A crossed roller bearing carries a robot's wrist. This part holds the bearing's outer ring in its steel seat. Heights are from the bearing's front face.
- Bearing: 150 mm outside. The outer ring's face reaches in to 135; the inner ring, which turns, begins at 115.
- The outer ring stands up to 0.15 proud of the seat's face and must be squeezed.
- The seat lies in a recess 174 across.
- M6 screws pass through the seat into the arm, on a 162 mm circle at a pitch of 22.5°. One of the sixteen places is taken by a gauge.
- A turning flange has a neck of 114 and a wide rim that begins at height 23. Screw heads are 6 high.
- Tilting moment through the bearing: 1,000 N m with shocks.
- It rides far out on the arm, so weight counts. One per robot.

The turning rim at 23 mm leaves 17 under the screw heads. I make the ring 15 thick, so the heads pass the rim with 2 mm to spare.

It is 173.6 mm outside, a loose fit in the 174 recess, because the bearing is centred by its seat and not by this ring. The bore of 136 covers 7 mm of the outer ring all round and stays well clear of the inner one. The ring is flat: the bearing's 0.15 mm of height gives the squeeze.

Fifteen 6.6 mm holes follow the screw circle. At 1,000 N m the worst screw sees 4 x 1,000/(15 x 0.162) = 1.6 kN, so a moderate preload is enough, and aluminium will bear it under the heads.

In 6061-T6 the ring weighs 0.35 kg; steel would be 1 kg. It is turned from thick tube, which saves boring out the middle, and drilled in a jig.

CAD program (FreeCAD, mm):

```python
"""Clamp ring."""

import math
import FreeCAD as App
import Part
from FreeCAD import Vector


def polar(r, angle):
    return r * math.cos(math.radians(angle)), r * math.sin(math.radians(angle))


def ring(pcd, count, first=0):
    return [polar(pcd / 2, first + 360 * k / count) for k in range(count)]


CLEAR = {3: 3.4, 4: 4.5, 5: 5.5, 6: 6.6, 8: 9, 10: 11, 12: 13.5, 16: 18, 20: 22}
ROOT_GAUGE_ANGLE = -20
NOSE_TAPS = ring(162, 16, ROOT_GAUGE_ANGLE)[1:]  # the gauge takes the place of one
ROOT_MOUTH = 174
CLAMP_RING_T = 15


def steps(z, *lengths, edge=0.5):
    """A stepped contour from z through each (diameter, up to z), chamfered at both ends; a bore's edge is negative."""
    points, c = [], abs(edge)
    for d, to in lengths:
        points += [(d, z), (d, to)]
        z = to
    (d0, z0), (d1, z1) = points[0], points[-1]
    return [(d0 - 2 * edge, z0), (d0, z0 + c), *points[1:-1], (d1, z1 - c), (d1 - 2 * edge, z1)]


def spin(profile):
    """Revolves a closed profile of (diameter, z) about the z axis."""
    points = [Vector(d / 2, 0, z) for d, z in profile]
    face = Part.Face(Part.makePolygon(points + points[:1]))
    return face.revolve(Vector(0, 0, 0), Vector(0, 0, 1), 360)


def drill(piece, spots, d, depth):
    holes = [Part.makeCylinder(d / 2, depth + 1, Vector(x, y, CLAMP_RING_T - depth)) for x, y in spots]
    return piece.cut(holes)


outer = steps(0, (ROOT_MOUTH - 0.4, CLAMP_RING_T))
inner = steps(0, (136, CLAMP_RING_T), edge=-0.5)

piece = spin([*outer, *inner[::-1]])
result = drill(piece, NOSE_TAPS, CLEAR[6], CLAMP_RING_T)
Part.show(result)
```
